Two jacks raise a lifting beam by 260 mm. Beside each, a column fixed under the beam slides in the frame, so that side loads never reach the jack's rod.

- Guide: two self-lubricating bronze bushes, bore 80 mm, one above the other, 160 mm long together. The column must reach through both at every height.
- Fixing: a 22 mm plate with a 70 mm hole. Lowered, its underside is 13 mm above the upper bush. The column must never work loose in it, and the plate's top must end up flat.
- Lowered, nothing may reach more than 440 mm below the top of the upper bush: the safety scanners' plane lies 442 mm below it.
- Bending moment: up to 7 kN m.
- The jacks stand 1520 mm apart and may differ by 6 mm in height without jamming the guides.
- Dust and damp; greasing is not wanted.
- Four per platform, 24 a year.

Raised, the plate is 273 mm above the bushes, and the column must still reach 160 mm down through them. That makes 433 mm below the plate. Lowered, it ends 420 mm below the bush top, inside the limit.

The diameter comes from the jacks' difference. A slope of 6 / 1520 over 160 mm of bush needs 0.63 mm of play, so the column is 79.3 mm in an 80 mm bore. At that size 7 kN m gives 143 MPa, and 211 MPa in the narrower top, which S355 carries, and S355 welds well to the plate.

The top is a spigot of 69.7 mm, 17 mm long. It centres the column in the plate and leaves 5 mm above it for the weld. That weld alone would be too weak: 5 mm deep round a 70 mm circle, it would see 364 MPa at 7 kN m, and a weld in S355 may take about 240 MPa. So an 8 mm fillet also runs round the column under the plate: the two welds together see 156 MPa, and 5 mm stays free above the bush. The foot tapers over 3 mm to enter the bushes.

Only the ends of the bright bar are turned. The running surface is ground, and hard-chromed after welding, so it resists rust and wear without grease.

CAD program (FreeCAD, mm):

```python
"""Guide column, upright: z = 0 is its foot, and the plate's underside lies at z = 433."""

import FreeCAD as App
import Part
from FreeCAD import Vector

FRAME_Z = 110
SKIN = 12
BEAM_Z = 605
ROD_SEAT_T = 28
ROD_Z = BEAM_Z - SKIN - ROD_SEAT_T
COLUMN_D, COLUMN_Z, SPIGOT_D, SPIGOT_L = 79.3, FRAME_Z, 70, 17  # its play lets a beam's two jacks differ by 6
HEAD_T = 22


def turned(*points):
    """A solid of revolution about z, from (diameter, z) points."""
    corners = [Vector(d / 2, 0, z) for d, z in points]
    section = Part.Face(Part.makePolygon(corners + corners[:1]))
    return section.revolve(Vector(0, 0, 0), Vector(0, 0, 1), 360)


COLUMN_L = ROD_Z - HEAD_T - COLUMN_Z  # up to the plate, where an 8 mm fillet weld runs round the column
SPIGOT = [(COLUMN_D, COLUMN_L), (SPIGOT_D - 0.3, COLUMN_L), (SPIGOT_D - 0.3, COLUMN_L + SPIGOT_L - 2), (SPIGOT_D - 4.3, COLUMN_L + SPIGOT_L)]


def make_guide_column():  # at full stroke its foot is level with the lower bush's end, and only the tapered 3 mm do not bear
    return turned((0, 0), (COLUMN_D - 6, 0), (COLUMN_D, 3), *SPIGOT, (0, COLUMN_L + SPIGOT_L))


result = make_guide_column()
Part.show(result)
```
